Design the body for the primary circuit of an air brake valve: 8 bar, -40 to +80 °C, salt spray. Take z = 0 at its joint with the lower body, which has a 72 mm register 7.5 mm deep and a 72 x 2 O-ring at its mouth. A bracket closes the top at z = 63. Four M8 bolts pass through on the x and y axes, 45.25 mm out. A 61.7 mm piston runs down to a stop at z = 45.5. A valve sleeve shuts upwards on a 28 mm seat at z = 29; its 40 mm guide rests on a circlip DIN 472-42 at z = 0. Delivered air must also reach a second piston, 62 mm across, below the joint. The M22 x 1.5 supply port faces along x at (70.5, 15, 24). The delivery port, also M22 x 1.5, faces down at (12.5, 71, -62). Air ways need 50 mm². Yearly need: 40,000.

The delivery port decides the shape: it hangs 62 mm below the joint, beside the lower body. I carry it on an arm with a long leg, all in one A380 die casting, machined and passivated yellow.

A cast hole rises 68 mm up the leg, narrowing to 11.4 mm. A 10.5 mm drill takes it on to 76 mm, where it meets a level drilling of the same size, 64 mm long from the arm's outer end, which is tapped M12 for a plug. The level drilling runs 12.5 mm off the y axis, so it passes the bolt hole there with about 2.4 mm of wall. The supply drilling passes its own bolt 15 mm off the x axis.

Four cast windows lead delivered air from the piston's chamber into a ring-shaped chamber open at the bottom, which feeds the second piston. A bridge carries the supply drilling across that chamber.

The 7 mm spigot has a lead-in 1.1 mm wide and 1.9 mm long, to enter the joint O-ring without pinching it. Pockets in the tall flange keep the walls even.

CAD program (FreeCAD, mm):

```python
"""Upper housing."""

import math
import FreeCAD as App
import Part
from FreeCAD import Vector

UPPER_H = 63
BOLT_XY = 32
BOLT_HOLE = 9
FLANGE_MID, FLANGE_CORNER, FLANGE_R = 42.5, 39.5, 8
SPIGOT_D = 72
SPIGOT_H = 7
SPIGOT_PLAY = 0.06
SPIGOT_LEAD = (1.1, 1.9)  # lead-in for the joint O-ring, across and deep
PORT_D, PORT_PITCH, PORT_THREAD, PORT_DEPTH, BOSS_D = 22, 1.5, 18, 20.5, 33
BELL = [(0, 0), (BOSS_D / 2, 0, 0.8), (BOSS_D / 2, -6, 3), (14, -9.5, 2), (14, -19.5, 4)]  # mouth of the downward port
PASSAGE_D = 10.5  # drillings
UPPER_TURN, PARTING, PASS_BOLT, INLET_Y, LEG_Y = 45, 24, 12.5, 15, 71  # the upper housing has its bolts on its own axes; drillings pass beside them
PORT_11 = App.Placement(Vector(70.5, INLET_Y, PARTING), App.Rotation(Vector(0, 1, 0), 90))
PORT_21 = App.Placement(Vector(PASS_BOLT, LEG_Y, -62), App.Rotation(Vector(1, 0, 0), 180))
CROSS = App.Placement(Vector(PASS_BOLT, LEG_Y + 18, PARTING - 10), App.Rotation(Vector(1, 0, 0), -90))  # plugged drilling from the leg inward
CROSS_PLUG_D, CROSS_THREAD, CROSS_DEPTH, INLET_DEPTH = 12, 16, 64, 61.5
LEG_DEPTH = CROSS.Base.z - PORT_21.Base.z
UPPER_SEAT = 29
SEAT_D, SEAT_FACE_D, GUIDE_D, SHOULDER, WASHER_DEPTH, WASHER_T, GUIDE_H = 28, 33, 40, 17.8, 18, 1, 10
CLIP_DEPTH = WASHER_DEPTH + WASHER_T + GUIDE_H
CLIP_BORE = 42
CLIP_GROOVE = 44.5
CLIP_SLOT = 1.85
STEP_DEPTH = CLIP_DEPTH - 1.7  # where that bore steps in
LIFT = 2.5
LEAD = (0.7, 1.2)
BORE = 62
PRIMARY_SKIRT = 13
PRIMARY_GAP = 2
PRIMARY_STROKE = PRIMARY_GAP + LIFT
FLOOR = 5  # chamber floor above the seat

ORIGIN, Z_AXIS = Vector(0, 0, 0), Vector(0, 0, 1)


def line(a, b):
    return Part.LineSegment(a, b).toShape()


def arc(centre, a, b):
    """The shorter arc from a to b."""
    middle = (a + b - centre * 2).normalize() * (a - centre).Length
    return Part.Arc(a, centre + middle, b).toShape()


def outline(*points, inset=0):
    """A polygon; a third number rounds that corner. An inset needs all corners rounded."""
    corners = [Vector(p[0], p[1], 0) for p in points]
    paths = []
    for i, p in enumerate(points):
        corner = corners[i]
        if len(p) == 2:
            paths.append([corner])
            continue
        r = p[2]
        back = (corners[i - 1] - corner).normalize()
        ahead = (corners[(i + 1) % len(corners)] - corner).normalize()
        half = back.getAngle(ahead) / 2
        middle = (back + ahead).normalize()
        centre = corner + middle * (r / math.sin(half))
        reach = r / math.tan(half)
        bend = (corner + back * reach, centre - middle * r, corner + ahead * reach)
        paths.append([centre + (q - centre) * (1 - inset / r) for q in bend])
    edges = []
    for path, following in zip(paths, paths[1:] + paths[:1]):
        if len(path) == 3:
            edges.append(Part.Arc(*path).toShape())
        edges.append(line(path[-1], following[0]))
    return Part.Wire(edges)


def upright(*points):
    """The face of an outline, stood up in the XZ plane."""
    return Part.Face(outline(*points)).rotated(ORIGIN, Vector(1, 0, 0), 90)


def turned(*points):
    """A solid about Z from (radius, height) corners."""
    return upright(*points).revolve(ORIGIN, Z_AXIS, 360)


def placed(part, plane):
    """A part moved from the origin onto a plane."""
    part.Placement = plane.multiply(part.Placement)
    return part


def turn(part):
    """A part turned to the upper housing's bolts."""
    return part.rotated(ORIGIN, Z_AXIS, UPPER_TURN)


def drilled(d, depth, point=140):
    """A drilled hole from z = 0 down."""
    return turned((0, 0), (d / 2, 0), (d / 2, -depth), (0, -depth - d / 2 / math.tan(math.radians(point / 2))))


def tapped(d, pitch, thread, depth, point=180):
    """A countersunk, tapped hole from z = 0 down."""
    r = round(d - pitch, 1) / 2
    return turned((0, 0), (d / 2 + 0.4, 0), (d / 2, -0.4), (d / 2, -thread), (r, -thread),
                  (r, -depth), (0, -depth - r / math.tan(math.radians(point / 2))))


def port():
    return tapped(PORT_D, PORT_PITCH, PORT_THREAD, PORT_DEPTH)


def drafted(wire, z, height, angle):
    """A loft from z, up or down with draft; wire(inset) draws the section."""
    inset = abs(height) * math.tan(math.radians(angle))
    start = wire(0).translated(Vector(0, 0, z))
    end = wire(inset).translated(Vector(0, 0, z + height))
    return Part.makeLoft([start, end], True, True)


def polar(angle, x, y=0):
    """The point (x, y) turned about the origin."""
    c, s = math.cos(math.radians(angle)), math.sin(math.radians(angle))
    return Vector(x * c - y * s, x * s + y * c, 0)


def arc_slot(radius, angle, width):
    """The wire of a slot along an arc that starts on +x."""
    inner, outer = radius - width / 2, radius + width / 2
    return Part.Wire([
        Part.Arc(polar(0, outer), polar(angle / 2, outer), polar(angle, outer)).toShape(),
        Part.Arc(polar(angle, outer), polar(angle, radius, width / 2), polar(angle, inner)).toShape(),
        Part.Arc(polar(angle, inner), polar(angle / 2, inner), polar(0, inner)).toShape(),
        Part.Arc(polar(0, inner), polar(0, radius, -width / 2), polar(0, outer)).toShape(),
    ])


def spider(ring, boss, blend):
    """The wire of a round with the four bolt bosses blended to it."""
    reach = BOLT_XY * math.sqrt(2)
    # centre of the blend between round and boss, along and across the bolt's direction
    x = (reach**2 + (ring + blend) ** 2 - (boss + blend) ** 2) / (2 * reach)
    y = math.sqrt((ring + blend) ** 2 - x**2)
    on_ring, on_boss = ring / (ring + blend), boss / (boss + blend)
    rx, ry = x * on_ring, y * on_ring
    bx, by = reach + (x - reach) * on_boss, y * on_boss
    edges = []
    for angle in (45, 135, 225, 315):
        edges += [
            Part.Arc(polar(angle - 90, rx, ry), polar(angle - 45, ring), polar(angle, rx, -ry)).toShape(),
            arc(polar(angle, x, -y), polar(angle, rx, -ry), polar(angle, bx, -by)),
            Part.Arc(polar(angle, bx, -by), polar(angle, reach + boss), polar(angle, bx, by)).toShape(),
            arc(polar(angle, x, y), polar(angle, bx, by), polar(angle, rx, ry)),
        ]
    return Part.Wire(edges)


def flange_outline(inset=0, draft=0):
    mid, corner, r = FLANGE_MID - inset, FLANGE_CORNER - inset, FLANGE_R - inset
    return outline((mid, 0, 60), (corner, corner, r), (0, mid, 30), (-corner, corner, r),
                   (-mid, 0, 60), (-corner, -corner, r), (0, -mid, 30), (corner, -corner, r), inset=draft)


def flange_pocket(inset):
    """The wire of a pocket between the flange's wall, the cylinder and a bolt boss."""
    r = 1.8  # corners
    ring, boss, bolt = 36.5 + r, 8.2 + r, Vector(BOLT_XY, BOLT_XY, 0)
    mid, corner = FLANGE_MID - 3.3, FLANGE_CORNER - 3.3
    out = Vector(mid - corner, corner, 0).normalize()
    along = Vector(out.y, -out.x, 0)
    wall = out.y * mid - r
    reach = bolt.Length
    x = (reach**2 + ring**2 - boss**2) / (2 * reach)
    # centres of the three corners: wall to cylinder, wall to boss, boss to cylinder
    a = out * wall + along * math.sqrt(ring**2 - wall**2)
    b = out * wall + along * (bolt.dot(along) - math.sqrt(boss**2 - (bolt.dot(out) - wall) ** 2))
    c = polar(45, x, math.sqrt(ring**2 - x**2))

    d = r - inset
    a0, a1 = a * (1 - d / ring), a + out * d
    b0, b1 = b + out * d, b + (bolt - b) * (d / boss)
    c0, c1 = c + (bolt - c) * (d / boss), c * (1 - d / ring)
    return Part.Wire([line(a1, b0), arc(b, b0, b1), arc(bolt, b1, c0), arc(c, c0, c1), arc(ORIGIN, c1, a0), arc(a, a0, a1)])


def flange_slot(side, depth, width=4.6):  # cores out the flange beside a bolt
    start = Vector(38.9 - width / 2, side * 17, 0)
    end = Vector(36.6 - width / 2, side * 23, 0)

    def slot(inset):
        along = (end - start).normalize() * (width / 2 - inset)
        across = Vector(-along.y, along.x, 0)
        return Part.Wire([
            line(start - across, end - across),
            Part.Arc(end - across, end + along, end + across).toShape(),
            line(end + across, start + across),
            Part.Arc(start + across, start - along, start - across).toShape(),
        ])

    return drafted(slot, -1, depth, 2.5)


def bolt_cores(direction):
    """The four bolt holes as cast, widening up or down from mid-height."""
    meet = UPPER_H / 2
    return [
        Part.makeCone(BOLT_HOLE / 2 - 0.1, BOLT_HOLE / 2 + 0.7, meet + 1,
                      polar(angle, BOLT_XY * math.sqrt(2)) + Vector(0, 0, meet), Vector(0, 0, direction))
        for angle in (0, 90, 180, 270)
    ]


def seat_core():
    """The supply chamber and the lip of the inlet seat, as cast; z = 0 is the seat."""
    r = SEAT_D / 2
    return turned((0, FLOOR / 2), (r - 0.35, FLOOR / 2), (r - 0.15, -0.4), (r + 0.25, -0.4), (r + 1.4, 1.5, 0.8), (18.1, 1.5, 1), (18.7, -SHOULDER - 0.4),
                  (19.2, -SHOULDER - 0.4), (19.4, -STEP_DEPTH - 0.4), (20.3, -STEP_DEPTH - 0.4), (20.6, -37), (0, -37))


def seat_cut(mouth):
    """Seat face, guide bore with its lead-in, and the wider bore with the circlip groove, down to its mouth."""
    r, wide, groove = GUIDE_D / 2, CLIP_BORE / 2, CLIP_GROOVE / 2
    return turned((0, 0), (SEAT_FACE_D / 2, 0), (SEAT_FACE_D / 2, -SHOULDER), (r, -SHOULDER), (r, LEAD[1] - STEP_DEPTH),
                  (r + LEAD[0], -STEP_DEPTH), (wide, -STEP_DEPTH), (wide, -CLIP_DEPTH), (groove, -CLIP_DEPTH),
                  (groove, -CLIP_DEPTH - CLIP_SLOT), (wide, -CLIP_DEPTH - CLIP_SLOT), (wide, -mouth), (0, -mouth))


def upper_shell():
    """The upper housing's outside; its die parts at the top of the tall flange."""
    r, top = BOSS_D / 2, PORT_21.Base.z - PARTING
    spigot, (across, deep) = (SPIGOT_D - SPIGOT_PLAY) / 2, SPIGOT_LEAD
    arm = upright((PASS_BOLT - 9.9, PARTING), (PASS_BOLT - 9.5, PARTING - 19.5, 9), (PASS_BOLT + 9.5, PARTING - 19.5, 9), (PASS_BOLT + 9.9, PARTING))
    columns = drafted(lambda inset: spider(36.3 - inset, 8 - inset, 1 + inset), PARTING, UPPER_H - PARTING, 0.8)
    return (
        turn(drafted(lambda inset: flange_outline(0.9, inset), PARTING, -PARTING, 1))
        .fuse(turn(columns))  # cylinder and bolt columns
        .fuse(turned((0, 0), (spigot, 0), (spigot, deep - SPIGOT_H), (spigot - across, -SPIGOT_H), (0, -SPIGOT_H)))
        .fuse(placed(turned((0, 0), (r, 0, 0.8), (r, -22, 2), (9.5, -24.5, 2), (9.5, -47), (0, -47)), PORT_11))  # boss of port 11
        .fuse(placed(turned(*BELL, (11, -25, 3), (11, top), (0, top)), PORT_21))  # leg of port 21
        .fuse(arm.translated(Vector(0, 30, 0)).extrude(Vector(0, CROSS.Base.y - 30, 0)))  # arm that carries the leg
        .removeSplitter()
    )


def upper_cores():  # what the cavity and the core half form
    floor, ledge, roof = UPPER_SEAT + FLOOR, UPPER_H - PRIMARY_SKIRT - PRIMARY_STROKE + 0.4, UPPER_SEAT + 1

    top = [turned((0, floor - FLOOR / 2), (SEAT_D / 2 - 0.35, floor - FLOOR / 2), (SEAT_D / 2, floor), (29.2, floor), (29.6, ledge), (30.1, ledge),
                  (30.6, UPPER_H + 1), (0, UPPER_H + 1))]
    window = drafted(lambda inset: arc_slot(27.3, 45, 3.4 - 2 * inset), floor, roof - floor, 4)  # to the relay chamber and port 21
    for angle in (80, 150, 220, 290):
        top.append(window.rotated(ORIGIN, Z_AXIS, angle))
    pocket = drafted(flange_pocket, PARTING, 7 - PARTING, 1.8)
    for angle in (0, 90, 180):  # in the tall flange, except where the drillings pass
        for half in (pocket, pocket.mirror(ORIGIN, Vector(1, 0, 0))):
            top.append(turn(half.rotated(ORIGIN, Z_AXIS, angle)))
    top += bolt_cores(1)

    bridge = upright((INLET_Y - 9, PARTING - 9, 8.5), (INLET_Y + 9, PARTING - 9, 8.5), (INLET_Y + 9.8, roof + 1), (INLET_Y - 9.8, roof + 1))
    bridge = bridge.rotated(ORIGIN, Z_AXIS, 90).extrude(Vector(40, 0, 0))
    bottom = [
        turned((24.6, -SPIGOT_H - 1), (33.7, -SPIGOT_H - 1), (33, PARTING - 3, 5), (32, roof, 1.5), (25.4, roof))  # relay chamber
        .cut(bridge),  # carries the supply drilling across it
        turn(flange_slot(-1, 16.5)),  # under the drillings
        turn(flange_slot(1, 7)),
        seat_core().translated(Vector(0, 0, UPPER_SEAT)),
        *bolt_cores(-1),
        placed(turned((0, 1), (9.9, 1), (9.4, 0.5 - PORT_DEPTH), (7, 0.5 - PORT_DEPTH),
                      (5.7, 8 - LEG_DEPTH, 2), (0, 8 - LEG_DEPTH)), PORT_21),  # ends under the cross drilling
    ]
    return top, bottom


ledge = UPPER_H - PRIMARY_SKIRT - PRIMARY_STROKE
top, bottom = upper_cores()
machining = [
    turned((0, ledge), (BORE / 2, ledge), (BORE / 2, UPPER_H - LEAD[1]), (BORE / 2 + LEAD[0], UPPER_H), (0, UPPER_H)),
    seat_cut(UPPER_SEAT + SPIGOT_H).translated(Vector(0, 0, UPPER_SEAT)),
    placed(port(), PORT_11),
    placed(port(), PORT_21),
    placed(drilled(PASSAGE_D, INLET_DEPTH), PORT_11),
    placed(drilled(PASSAGE_D, LEG_DEPTH), PORT_21),
    placed(tapped(CROSS_PLUG_D, PORT_PITCH, CROSS_THREAD, CROSS_DEPTH, 140), CROSS),
]
result = upper_shell()
for tool in top + bottom + machining:
    result = result.cut(tool)
result = result.removeSplitter()
Part.show(result)
```
